Each side of a waiter robot's head has a 28 mm speaker that needs a cover which lets the sound out and looks like an ear. The cover sits in a flat-floored round pocket, 58.3 mm across, whose floor lies about 7 mm under the head's surface in the middle but only about 1 mm at the lower edge, where the head curves inward; the speaker fills a 28.2 mm hole in the middle of that floor, its rim flush with it, and must not be touched. It may rise 12 mm from the floor at most, is wiped daily, takes a thumb's push of about 50 N, and is needed 60 times a year.

A thumb must not reach the speaker, and the sound must get past, so this is a stiff disc with small holes. I sinter it in PA12 and paint it silver; at 60 a year a mould would not pay, and the printed shape can have its groove and dome for nothing.

The disc is 57.3 mm across, which leaves 0.5 mm all round in the pocket. The head is sintered and painted too, each part can be 0.3 mm out across, and paint adds some 0.05 mm to each wall. Together that can take 0.8 mm, so 0.2 mm across is left even at worst; a 58 mm disc, with 0.15 mm all round, could be 0.5 mm too wide to go in. At the loosest the gap is 0.7 mm all round, so the disc is centred by eye before the glue sets. It is bonded on a flat ring from 15 mm radius outward. Inside that radius the underside is raised by 1 mm, so it stands clear of the speaker's rim.

Ten 2 mm holes on a 22 mm circle lie over the cone and give 31 mm² of opening. The middle is 7.5 mm thick, so the thumb's push hardly bends it. The top rises to 8.5 mm, with a ring groove round a shallow dome. In the middle that is under 2 mm proud of the head, but at the lower edge, where the head curves inward, the 8 mm high rim stands out nearly 7 mm.

The part in build123d (millimetres):

```python
"""Ear."""

import math
from typing import NamedTuple
from build123d import *

EAR_POCKET, EAR_PLAY = 58.3, 1  # across; the play takes up the scatter of both sintered parts and their paint
DOWN = (Align.CENTER, Align.CENTER, Align.MAX)
PITCH = {2: 0.4, 3: 0.5, 4: 0.7, 5: 0.8, 6: 1, 8: 1.25, 10: 1.5}


class Holes(NamedTuple):
    """Holes into a face whose z points out of the piece. kind: plain, through, tapped, tapped through, reamed, dowel or dowel through. head: counterbore (d, depth); sink: countersink's diameter."""

    face: Plane
    points: list
    d: float
    depth: float
    kind: str = "through"
    head: tuple = None
    sink: float = 0

    def seats(self, lift=0):
        """Where a screw in each hole bears."""
        return [Location(self.face) * Pos(x, y, lift - (self.head[1] if self.head else 0)) for x, y in self.points]

    def threads(self):
        return [{"male": False, "d": self.d, "pitch": PITCH[self.d], "from": tuple(p.position), "to": tuple((p * Pos(0, 0, -self.depth)).position)} for p in self.seats()]


def drill(*sets):
    for h in sets:
        with Locations(*(Location(h.face) * Pos(x, y) for x, y in h.points)):
            Cylinder(h.d / 2, h.depth, align=DOWN, mode=Mode.SUBTRACT)
            if h.kind == "tapped":
                Cylinder((h.d - PITCH[h.d]) / 2, h.depth + 2 * PITCH[h.d], align=DOWN, mode=Mode.SUBTRACT)
            if h.kind == "dowel":
                Cylinder(h.d / 2 - 0.1, h.depth + 1, align=DOWN, mode=Mode.SUBTRACT)
            if h.head:
                Cylinder(h.head[0] / 2, h.head[1], align=DOWN, mode=Mode.SUBTRACT)
            if h.sink:
                Cone(0, h.sink / 2, h.sink / 2, align=DOWN, mode=Mode.SUBTRACT)


def top(z):
    return Plane.XY.offset(z)


def half_section(points):
    """The section of a turned piece through (r, z) points; a third number is the radius of an arc to that point."""
    with BuildSketch(Plane.XZ, mode=Mode.PRIVATE) as profile:
        with BuildLine():
            for a, b in zip(points, [*points[1:], points[0]]):
                RadiusArc(a[:2], b[:2], b[2]) if len(b) > 2 else Line(a[:2], b)
        make_face()
    return profile.sketch


def sin(degrees):
    return math.sin(math.radians(degrees))


def cos(degrees):
    return math.cos(math.radians(degrees))


def circle_of(diameter, count, start=0):
    return [(diameter / 2 * cos(start + 360 * k / count), diameter / 2 * sin(start + 360 * k / count)) for k in range(count)]


r = (EAR_POCKET - EAR_PLAY) / 2
with BuildPart() as ear:
    revolve(half_section([(0, 1), (15, 1), (15, 0), (r, 0), (r, 6), (r - 2, 8), (r - 5, 8), (r - 7, 5), (19, 5), (17, 7.5), (0, 8.5)]), Axis.Z)
    drill(Holes(top(9), circle_of(22, 10), 2, 9))  # sound holes

result = ear.part
```
